A spray nozzle hangs on a tube below each motor of a crop-spraying drone. This part holds the tube and leads liquid into it from a hose at the side. The datum is the flat underside of the motor's cover, on its axis.

- The cover has four M3 threads, 14.5 mm from the axis, at 45 degrees to the arm. Cooling fins begin 23 mm from the axis and hang down 8 mm.
- The hose fitting has an M6 thread 5 mm long and a 12 mm hexagon. It points inward along the arm and must pass under the fins.
- The tube has an M12 x 1 end, 15 mm long, with a 12.7 mm shoulder. An O-ring, 5 mm inside with 3 mm cord, seals its end face.
- The tube's shoulder should sit 40 to 60 mm below the datum.
- Pesticide at 3.5 bar; tube and nozzle weigh about 1 N.
- 800 a year.

Liquid turns a corner here, from a side port into a hanging tube, and one turned piece of 6061-T6 can do it with two drillings that meet.

A 36 mm flange, 3 mm thick, takes the four screws and stays inside the ring of fins. The 22 mm body has a flat 9 mm from the axis. That flat is 12.6 mm wide, enough to seat the fitting's 12 mm hexagon. The M6 port is 21 mm down, so the fitting clears the fins by 7 mm.

The M12 x 1 socket opens 48 mm down and is 17.4 mm deep. With the 15 mm tube end screwed home, 2.4 mm remains for the 3 mm O-ring, a squeeze of 20%. A 6.5 mm bore links socket and port. Pressure pushes the tube out with only 0.35 x 95 mm² = 33 N, so the lower end can taper to 17 mm.

CAD program (FreeCAD, mm):

```python
"""Stem head."""

import math
import FreeCAD as App
import Part
from FreeCAD import Vector

CLEAR = {3: 3.4, 4: 4.5, 5: 5.5}
CORE = {2.5: 2.05, 3: 2.5, 4: 3.3, 5: 4.2, 6: 5.0, 8: 7.0, 12: 11.0}
HEAD_FLANGE_D, HEAD_FLANGE_T, HEAD_D, HEAD_TIP_D, HEAD_CONE_Z, HEAD_L, HEAD_SCREW_R = 36, 3, 22, 17, -32, 48, 14.5
HEAD_PORT_Z, HEAD_FLAT, HEAD_FLAT_H, HEAD_BORE = -21, 9, 16, 6.5
STEM_THREAD = 12
STEM_END_L = 15
STEM_SEAL_SET = 2.4
STEM_SOCKET = STEM_END_L + STEM_SEAL_SET
HEAD_OUTSIDE = [(HEAD_TIP_D / 2, -HEAD_L), (HEAD_D / 2, HEAD_CONE_Z), (HEAD_D / 2, -HEAD_FLANGE_T), (HEAD_FLANGE_D / 2, -HEAD_FLANGE_T), (HEAD_FLANGE_D / 2, 0)]


def half_section(outside):
    """The face that a solid turned piece is revolved from."""
    points = [(0, outside[0][1]), *outside, (0, outside[-1][1])]
    return Part.Face(Part.makePolygon([Vector(r, 0, z) for r, z in points + points[:1]]))


def ring_of(radius, count, start=45):
    return [(radius * math.cos(a), radius * math.sin(a)) for a in (math.radians(start + 360 * k / count) for k in range(count))]


def blind_hole(d, depth):
    """What a drill takes out below z = 0."""
    section = half_section([(0, -depth - 0.3 * d), (d / 2, -depth), (d / 2, 0)][1:]) if False else Part.Face(
        Part.makePolygon([Vector(r, 0, z) for r, z in [(0, 0), (d / 2, 0), (d / 2, -depth), (0, -depth - 0.3 * d), (0, 0)]])
    )
    return section.revolve(Vector(0, 0, 0), Vector(0, 0, 1), 360)


STEM_TAP, HEAD_WAY = STEM_SOCKET - 1.5, HEAD_L + HEAD_PORT_Z + 8

head = half_section(HEAD_OUTSIDE).revolve(Vector(0, 0, 0), Vector(0, 0, 1), 360)

tip = Vector(0, 0, -HEAD_L)
head = head.cut(Part.makeCylinder(CORE[12] / 2, STEM_SOCKET, tip))
head = head.cut(Part.makeCylinder(STEM_THREAD / 2, STEM_TAP, tip))  # M12 x 1
bore = blind_hole(HEAD_BORE, HEAD_WAY)
bore.Placement = App.Placement(tip, App.Rotation(Vector(1, 0, 0), 180))
head = head.cut(bore)

head = head.cut(Part.makeBox(HEAD_D, HEAD_D, HEAD_FLAT_H, Vector(-HEAD_FLAT - HEAD_D, -HEAD_D / 2, HEAD_PORT_Z - HEAD_FLAT_H / 2)))
head = head.cut(Part.makeCylinder(6 / 2, HEAD_D, Vector(0, 0, HEAD_PORT_Z), Vector(-1, 0, 0)))  # M6
for x, y in ring_of(HEAD_SCREW_R, 4):
    head = head.cut(Part.makeCylinder(CLEAR[3] / 2, HEAD_FLANGE_T + 2, Vector(x, y, -HEAD_FLANGE_T - 1)))

result = head
Part.show(result)
```
